A spray boom hangs under a drone's motor, and this part joins the two. Datum: motor axis, z from the arm tube's axis, mm. 4,000 a year.

- Above: a flat plastic cover at z −17, with bosses for 2.9 mm thread-forming screws on the x and y axes, 17.5 from the centre, driven from below.
- The cover has cooling slots from radius 26 outward, which must stay open.
- Below: the boom's stem, 19 (x) by 22 (y), with its top at z −22. An M4 bolt crosses it along y at z −48.
- The boom must come off with that one bolt.
- The crop may push a nozzle's tip with 20 N, 265 below the cover.
- Spray and wash water must not collect.

The stem is held in a close socket and not by the bolt alone, so a push on the nozzles is taken by the socket's walls. These run down to z −60, and embrace 38 mm of stem. The push makes 20 × 0.265 = 5.3 N·m. If two screws 35 mm apart take it, that is about 150 N on each.

The part is moulded in glass-filled nylon. Everything draws downward, so the tool is a core and a flat plate, and only the bolt's hole is drilled afterwards.

The head is a shallow cup 46 mm across, which keeps 3 mm inside the cooling slots. Its plate is 2.5 mm thick and its rim 12 mm deep, which stiffens the plate and hides the screw heads. The heads just fit between rim and socket. The socket tapers half a degree, so the stem starts easily, with 0.55 mm free on each side at the mouth. At the stem's top 0.2 mm is left, so the boom can rock up to about a degree each way, or 5 mm at the nozzles' tips, before the walls take a push. Cup and socket are open below, so water runs out of them. The 6 mm hole in the middle of the plate drains only what creeps between plate and cover, down past the stem.

The part in OpenSCAD (millimetres):

```openscad
// Boom mount.

$fn = 96;

eps = 0.01;
CLEAR_M3 = 3.4;  // clearance hole, ISO 273
BASE_BOTTOM = -12;
COVER_DEEP = 5;
MOUNT_SCREWS = [[17.5, 0], [0, 17.5], [-17.5, 0], [0, -17.5]];
MOUNT_TOP = BASE_BOTTOM - COVER_DEEP;
MOUNT_D = 46;
MOUNT_HIGH = 12;
MOUNT_END = -60;
MOUNT_WALL = 2.5;
MOUNT_DRAIN = 6;
BOOM_PIN = -48;
BOOM_PIN_D = 4.2;
BOOM_STEM = 9.5;  // half the stem's width
BOOM_HALF = 11;
DRAFT = 0.5;

under = MOUNT_TOP - MOUNT_WALL;
half = [BOOM_STEM + 0.2, BOOM_HALF + 0.2];


// A rounded box standing on z = 0; draft narrows it as it goes up.
// It can start lower, with its sides carried on at the same draft.
module prism(half, height, draft, r, lower = 0) {
    hull()
        for (x = [-1, 1], y = [-1, 1])
            translate([x * (half.x - r), y * (half.y - r), -lower])
                cylinder(h = height + lower, r1 = r + lower * tan(draft), r2 = r - height * tan(draft));
}


// Revolves a profile of [diameter, height] about z.
module turned(profile) {
    rotate_extrude()
        polygon([for (p = profile) [p[0] / 2, p[1]]]);
}


// A hole down through the top plate.
module drill(at, d) {
    translate([at.x, at.y, under - eps])
        cylinder(h = MOUNT_WALL + 2 * eps, d = d);
}


module mount_moulding() {
    grow = MOUNT_WALL + 0.7;
    difference() {
        union() {
            turned([
                [0, MOUNT_TOP],
                [MOUNT_D, MOUNT_TOP],
                [MOUNT_D - 0.6, MOUNT_TOP - MOUNT_HIGH],
                [MOUNT_D - 4, MOUNT_TOP - MOUNT_HIGH],
                [MOUNT_D - 4.6, under],
                [0, under]
            ]);
            translate([0, 0, under])
                mirror([0, 0, 1])
                    prism(half + [grow, grow], under - MOUNT_END, DRAFT, r = 3, lower = eps);
        }
        translate([0, 0, MOUNT_END])
            prism(half + [0.35, 0.35], under - MOUNT_END, DRAFT, r = 0.8, lower = eps);
        for (p = MOUNT_SCREWS)
            drill(p, CLEAR_M3);
        drill([0, 0], MOUNT_DRAIN);
    }
}


module boom_mount() {
    difference() {
        mount_moulding();
        translate([0, 0, BOOM_PIN])
            rotate([90, 0, 0])
                cylinder(h = 32, d = BOOM_PIN_D, center = true);
    }
}


boom_mount();
```
